Smooth, flat objects from 40 mm across and up to 0.7 kg are lifted from above by one suction cup on a classroom robot. With the arm's acceleration the pull is 10.4 N, and the pump draws 55 kPa of vacuum. The cup sits on an aluminium face 31 mm across, from which a nipple rises: 11.6 mm in diameter for 2.4 mm, then a bead 14 mm across and 1.8 high. The air hole is in the middle of the nipple. It must go on and off by hand, seal on faces that lean up to 6°, and keep the object from rocking once gripped. About 1,500 a year are fitted.

The cup must stretch over a bead, follow a tilted face and then hold firm. Silicone does the first two, and is pressed in a mould that parts at the lip's outer edge; the core draws straight out, and the finished cup is pulled from the cavity, which holds it by the 0.6 mm deep waist behind the lip.

The back is 27.2 mm across. Counting that area alone, 581 mm² x 55 kPa = 32 N, three times the pull. The thin lip flares to 34.4 mm, which fits a 40 mm object, and can give 3.5 mm before the object meets the cleats. The 6° asked for sets this: when a face that leans so far touches the cleats' edge on one side, the lip's far edge, 30.6 mm away, must reach 3.2 mm beyond them. A lip that gives only 3 mm would stay 0.2 mm open there unless the arm squeezed the cleats; this one has 0.3 mm to spare.

Those cleats stop the rocking: two broken rings, 1 mm high, on the cup's floor. The gaps between them let the vacuum spread over the whole face.

The bore is 11 mm, so it is stretched by 0.6 mm on the nipple. Its collar is 2.8 mm long in a 2.4 mm groove, and this squeeze under the bead makes the seal without a clip.

CAD program (build123d, mm):

```python
"""Wide cup. The back lies on z = 0; the bore is stretched over the holder's bead."""

from build123d import *

NIPPLE_D = 11.6
NIPPLE_NECK = 2.4
BEAD_D = 14
CUP_D, CUP_H, CUP_BACK_D, CUP_FLOOR = 34.4, 8.5, 27.2, 4
CUP_STRETCH, CUP_SQUEEZE = 0.6, 0.4  # on the holder's neck, and under its bead
CUP_TRAVEL = 3.5  # the lip gives so far until the work lies on the cleats; a face that leans 6 degrees takes 3.2


def level(z):
    return Plane.XY.offset(z)


r, back, bore, cleat, step = CUP_D / 2, CUP_BACK_D / 2, (NIPPLE_D - CUP_STRETCH) / 2, CUP_H - CUP_TRAVEL, NIPPLE_NECK + CUP_SQUEEZE
with BuildPart() as cup:
    with BuildSketch(Plane.XZ):
        Polygon((bore, 0), (back, 0), (back, 1.2), (back - 0.6, 1.7), (back - 0.6, 2.5), (r, CUP_H - 0.3), (r, CUP_H), (r - 1.2, CUP_H),
                (back - 0.1, cleat + 0.8), (back - 0.7, CUP_FLOOR), (BEAD_D / 2 + 0.1, CUP_FLOOR), (BEAD_D / 2 + 0.1, step), (bore, step), align=None)
    revolve(axis=Axis.Z)
    with BuildSketch(level(CUP_FLOOR)):  # cleats: four arcs inside, twelve blocks outside
        Circle(back - 0.2)
        Circle(back - 2.3, mode=Mode.SUBTRACT)
        with PolarLocations(back - 1, 12, 15):
            Rectangle(4, 2, mode=Mode.SUBTRACT)
        Circle(9.8)
        Circle(BEAD_D / 2 + 0.4, mode=Mode.SUBTRACT)
        with PolarLocations(8.6, 4):
            Rectangle(3.6, 2.6, mode=Mode.SUBTRACT)
    extrude(amount=cleat - CUP_FLOOR)

result = cup.part
```
